In the wrist of a welding robot, this gear takes the drive from a 46-tooth wheel of module 1 and 20°, 46 mm away, and passes it one to one to a 10 mm shaft with a 3 mm key, at 2.7 N m peak and up to 2,920 rpm, in grease. With the datum on the outer face of the shaft bearing's inner ring, the mating teeth run from 4.5 mm below to 1.5 mm above, yet the bearing's boss, 36.5 mm across, reaches up to the datum, and a keeper with screw heads on it rises 3.2 mm higher between diameters of 21.5 and 36.5 mm. The gear must also press on that inner ring, under a 15 mm end washer, 2 mm thick; the shaft ends 5.9 mm above the datum. A lid leaves 3 mm above the datum, but 6.7 mm in a recess 45 mm across and 8.7 mm in a further one, 17 mm across, over the washer, and 4,000 are needed a year.

The teeth have to lie beside the boss, but the hub has to stand on top of it. So the gear is a dish set over the boss, with 46 teeth, 6 mm wide.

A 38 mm recess clears the boss by 0.75 mm all round and the screw heads by 0.5 mm. Inside it a 17 mm hub comes down on the bearing's inner ring. The web is 2.5 mm thick. The back stands 6.2 mm above the ring, so the washer clamps gear and not shaft, and 0.5 mm stays free under the lid. Behind the teeth the gear is only 42.5 mm across, to enter the lid's recess.

At peak the key presses with 2.7 / 0.005 = 540 N on about 7.2 mm² of hub, or 75 MPa. The tooth load is only 117 N.

The blank is turned, the dish milled, the teeth hobbed and the keyway broached. 16MnCr5 is case hardened to 58 HRC against wear, and the bore is ground afterwards. At 7 m/s the flanks are left unground.

The part in FreeCAD (millimetres):

```python
"""Pinion gear. Its hub clamps the inner ring of the shaft's bearing, whose outer face, the datum, lies at z = 5; the lid is toward +z"""

import math

import FreeCAD as App
import Part
from FreeCAD import Vector

KEYS = {8: (2, 1.0), 10: (3, 1.4), 14: (5, 2.3), 19: (6, 2.8), 22: (6, 2.8)}  # DIN 6885: shaft -> key width, depth in the hub


def polar(radius, angle):
    return Vector(radius * math.cos(math.radians(angle)), radius * math.sin(math.radians(angle)), 0)


GEAR_FLOOR = 48
TWIST_TEETH = 46
PINION_BEARING = (12, 24, 6)
PINION_PAIR_AT = 47
PINION_BEARINGS = [PINION_PAIR_AT + way * PINION_BEARING[2] for way in (-1, 1)]
PINION_GEAR_DISH = (17, 38)
PINION_GEAR_BODY = 42.5
PINION_GEAR_WEB = (56.7, 59.2)


def gear_face(module, teeth, backlash=0.1):
    """Involute teeth, 20 degrees, the first one on +x."""
    pitch = module * teeth / 2
    base, root, tip = pitch * math.cos(math.radians(20)), pitch - 1.25 * module, pitch + module

    def involute(r):
        return math.tan(math.acos(base / r)) - math.acos(base / r) if r > base else 0

    def half(r):
        return math.degrees((math.pi * module / 2 - backlash) / (2 * pitch) + involute(pitch) - involute(r))

    edges = []
    for k in range(teeth):
        a = k * 360 / teeth
        rising = [polar(r, a - half(r)) for r in (root, pitch, tip)]
        falling = [polar(r, a + half(r)) for r in (tip, pitch, root)]
        edges += [
            Part.Arc(*rising).toShape(),
            Part.makeLine(rising[2], falling[0]),
            Part.Arc(*falling).toShape(),
            Part.makeLine(falling[2], polar(root, a + 360 / teeth - half(root))),
        ]
    return Part.Face(Part.Wire(edges))


def keyway(shaft, start, end):
    width, depth = KEYS[shaft]
    return Part.makeBox(shaft / 2 + depth, width, end - start, Vector(0, -width / 2, start))


SHAFT_D = 10
TWIST_GEAR_TEETH = (0.5, 6.5)
PINION_GEAR_HUB, PINION_GEAR_FLOOR, PINION_GEAR_BACK = (
    round(level - GEAR_FLOOR, 1) for level in (PINION_BEARINGS[1], *PINION_GEAR_WEB)
)
module = 1
teeth = TWIST_TEETH
span = TWIST_GEAR_TEETH
shaft = SHAFT_D

body = module * (teeth / 2 - 1.5)
bore = shaft / 2
back = PINION_GEAR_BODY / 2
inside, outside = (d / 2 for d in PINION_GEAR_DISH)
chamfer = 0.3
corner = 1
bend = PINION_GEAR_FLOOR - corner

# The profile of (radius, level), with its outside corners chamfered
profile = [
    (inside, bend),
    (inside, PINION_GEAR_HUB),
    (bore + chamfer, PINION_GEAR_HUB),
    (bore, PINION_GEAR_HUB + chamfer),
    (bore, PINION_GEAR_BACK - chamfer),
    (bore + chamfer, PINION_GEAR_BACK),
    (back - chamfer, PINION_GEAR_BACK),
    (back, PINION_GEAR_BACK - chamfer),
    (back, span[1]),
    (body, span[1]),
    (body, span[0]),
    (outside + chamfer, span[0]),
    (outside, span[0] + chamfer),
    (outside, bend),
]
edges = Part.makePolygon([Vector(r, 0, z) for r, z in profile]).Edges

# room for the keeper
diagonal = corner * math.sqrt(0.5)
outer_end = Vector(outside - corner, 0, PINION_GEAR_FLOOR)
inner_end = Vector(inside + corner, 0, PINION_GEAR_FLOOR)
edges += [
    Part.Arc(Vector(outside, 0, bend), Vector(outside - corner + diagonal, 0, bend + diagonal), outer_end).toShape(),
    Part.makeLine(outer_end, inner_end),
    Part.Arc(inner_end, Vector(inside + corner - diagonal, 0, bend + diagonal), Vector(inside, 0, bend)).toShape(),
]
turned = Part.Face(Part.Wire(edges)).revolve(Vector(0, 0, 0), Vector(0, 0, 1), 360)

width = span[1] - span[0]
rim = gear_face(module, teeth).extrude(Vector(0, 0, width))
rim.translate(Vector(0, 0, span[0]))
rim = rim.cut(Part.makeCylinder(body - 0.5, width + 2, Vector(0, 0, span[0] - 1)))

result = turned.fuse(rim).cut(keyway(shaft, -1, 30)).removeSplitter()
Part.show(result)
```
